A small robot's tracks are chains of this one piece, joined by 1.5 mm steel pins at 9.45 mm pitch. Each pin has a 1.62 mm knurl, 2.6 mm long, at one end, and must stay put in use yet come out with a hand punch. Two sprocket discs, 2 mm thick and centred 9.5 mm either side of the track's middle, drive it with teeth 2.8 mm thick at the pin line. Wheels of 37 mm, made of two discs 17 mm apart, run along the inside and must not wander off. Neighbouring links bend about 26 degrees round wheels and sprocket. Springs pass 21.4 mm from the track's middle. The pull reaches 38 N, on floors and carpet with grit; 252,000 links are needed a year.

That number calls for an injection mould, and acetal suits a hinge that runs dry on steel. The link is 40 mm wide, 1.4 mm clear of the springs.

Five knuckles on one edge interleave with four on the other, all of 1.8 mm radius. The pin slides through a 1.52 mm bore in its own link and grips only where its knurl sits, so a punch can move it. The next link turns on a 1.7 mm bore. That bore is set back 0.1 mm, because under pull the pin lies against its far side and the pitch is then 9.45 mm. At 38 N the walls round the free bores see about 1.3 MPa.

Windows 3 mm wide let the teeth in. Two tapered horns, 4.5 mm high, run between the wheel discs with 0.6 mm to each. A cross bar outside, reaching 3 mm below the pin line, gives grip.

The mould parts at the pin line, and a slide from each edge forms the pin holes.

The model, in FreeCAD:

```python
"""Track link."""

import FreeCAD as App
import Part
from FreeCAD import Vector

sheet = 2
track_width = 40
link_pitch = 9.45
knuckle_r, knuckle_gap, grouser_depth = 1.8, 0.25, 3
pin_d = 1.5
pin_tight = 1.52
pin_free = 1.7
tight_knuckles = [(0, 1.9), (6.3, 13), (17.2, track_width / 2)]  # from and to, each side of the middle
free_knuckles = [(2.1, 6.1), (13.2, 17)]
web_depth, lug_depth, edge_notch = 0.7, 1.6, 1
gate_relief = 0.5  # the web stands back from the gate mark on the next link's middle knuckle
grouser_root, grouser_tip, grouser_wall = 2.6, 1.7, 1
rib_ys, rib_width, rib_length = (2.6, 7.3, 12.3), 0.9, 6.8
window_width, window_from = 3, 2.6
horn_y, horn_root, horn_tip, horn_height = 6.9, (4.6, 2), (2.8, 1.2), 4.5
standoff_length = 17
disc_y = (standoff_length + sheet) / 2
free_bore_x = link_pitch - (pin_free - pin_d) / 2  # the pin lies against the far side of its bore, so that a pulled track has the sprocket's pitch


def both_sides(spans):
    return [(-b, b) if a == 0 else (a, b) for a, b in spans] + [(-b, -a) for a, b in spans if a]


def xz(x, z):
    return Vector(x, 0, z)


def extrude_y(wire, a, b):
    """A profile in the XZ plane, extruded from y = a to y = b."""
    return Part.Face(wire).extrude(Vector(0, b - a, 0)).translated(Vector(0, a, 0))


def leave_circle(centre, start, end):
    """The point where the line from start, on the circle, to end comes out of the circle."""
    d = end - start
    return start - d * (2 * (start - centre).dot(d) / d.dot(d))


def rectangle(x, y, z, size):
    """A rectangular wire about a centre, parallel to the XY plane."""
    dx, dy = size[0] / 2, size[1] / 2
    return Part.makePolygon([Vector(x + i * dx, y + j * dy, z) for i, j in ((-1, -1), (1, -1), (1, 1), (-1, 1), (-1, -1))])


def link_blank():
    """A link without its pin holes: the tight hinge on the y axis, the free one a pitch along x, the tread toward -z."""
    web_from, web_to, half = knuckle_r + knuckle_gap, link_pitch - knuckle_r - knuckle_gap, track_width / 2
    bridge = grouser_wall - grouser_depth
    web = Part.makeBox(web_to - web_from, track_width, web_depth + knuckle_r, Vector(web_from, -half, -web_depth))
    parts = []

    top, back, foot = xz(0, knuckle_r), xz(-knuckle_r, 0), xz(-grouser_root / 2, bridge)
    leave = leave_circle(xz(0, 0), back, foot)
    outline = Part.makePolygon([leave, foot, xz(grouser_root / 2, bridge), xz(window_from, -web_depth), xz(window_from, knuckle_r), top])
    tight = Part.Wire([Part.Arc(top, back, leave).toShape()] + outline.Edges)
    for a, b in both_sides(tight_knuckles):
        parts.append(extrude_y(tight, a, b))

    top, root = xz(link_pitch, knuckle_r), xz(link_pitch / 2, -web_depth)
    leave = leave_circle(xz(link_pitch, 0), xz(link_pitch, -knuckle_r), root)
    outline = Part.makePolygon([leave, root, xz(link_pitch / 2, knuckle_r), top])
    free = Part.Wire([Part.Arc(top, xz(link_pitch + knuckle_r, 0), leave).toShape()] + outline.Edges)
    for a, b in both_sides(free_knuckles):
        parts.append(extrude_y(free, a, b))

    # the grouser bridges the next link's knuckles
    grouser = extrude_y(Part.makePolygon([
        xz(-grouser_tip / 2, -grouser_depth), xz(grouser_tip / 2, -grouser_depth),
        xz(grouser_root / 2, bridge), xz(-grouser_root / 2, bridge), xz(-grouser_tip / 2, -grouser_depth),
    ]), -half, half)
    lug = half - tight_knuckles[-1][0]
    for side in (-1, 1):
        parts.append(Part.makeBox(web_to, lug, lug_depth, Vector(0, side * (half - lug / 2) - lug / 2, -lug_depth)))
    for side in (-1, 1):  # the grouser runs out toward both edges
        corner = Vector(-grouser_root, side * (half - lug), -grouser_depth)
        runout = Part.makePolygon([
            corner, Vector(-grouser_root, side * half, -grouser_depth), Vector(-grouser_root, side * half, bridge), corner,
        ])
        grouser = grouser.cut(Part.Face(runout).extrude(Vector(2 * grouser_root, 0, 0)))
    parts.append(grouser)

    rib = Part.makePolygon([
        xz(web_from, -web_depth), xz(web_from, bridge), xz(rib_length, -web_depth - 0.4),
        xz(rib_length, -web_depth), xz(web_from, -web_depth),
    ])
    for y in rib_ys:
        for side in (-1, 1):
            parts.append(extrude_y(rib, side * y - rib_width / 2, side * y + rib_width / 2))
    link = web.multiFuse(parts).removeSplitter()

    cuts = [(window_from, side * disc_y, window_width) for side in (-1, 1)]  # windows for the sprocket's teeth
    cuts += [(web_to - edge_notch, side * half, 2 * lug) for side in (-1, 1)]
    cuts.append((web_to - gate_relief, 0, 2 * free_knuckles[0][0]))
    for x, y, width in cuts:
        link = link.cut(Part.makeBox(link_pitch, width, 2 * grouser_depth, Vector(x, y - width / 2, -grouser_depth)))

    horns = []
    for side in (-1, 1):  # guide horns run between the discs of the wheels
        horns.append(Part.makeLoft([
            rectangle(link_pitch / 2, side * horn_y, z, size)
            for z, size in ((knuckle_r, horn_root), (knuckle_r + horn_height, horn_tip))
        ], True))
    return link.multiFuse(horns).removeSplitter()


link = link_blank()
for x, d in ((0, pin_tight), (free_bore_x, pin_free)):
    link = link.cut(Part.makeCylinder(d / 2, track_width, Vector(x, -track_width / 2, 0), Vector(0, 1, 0)))

result = link
Part.show(result)
```
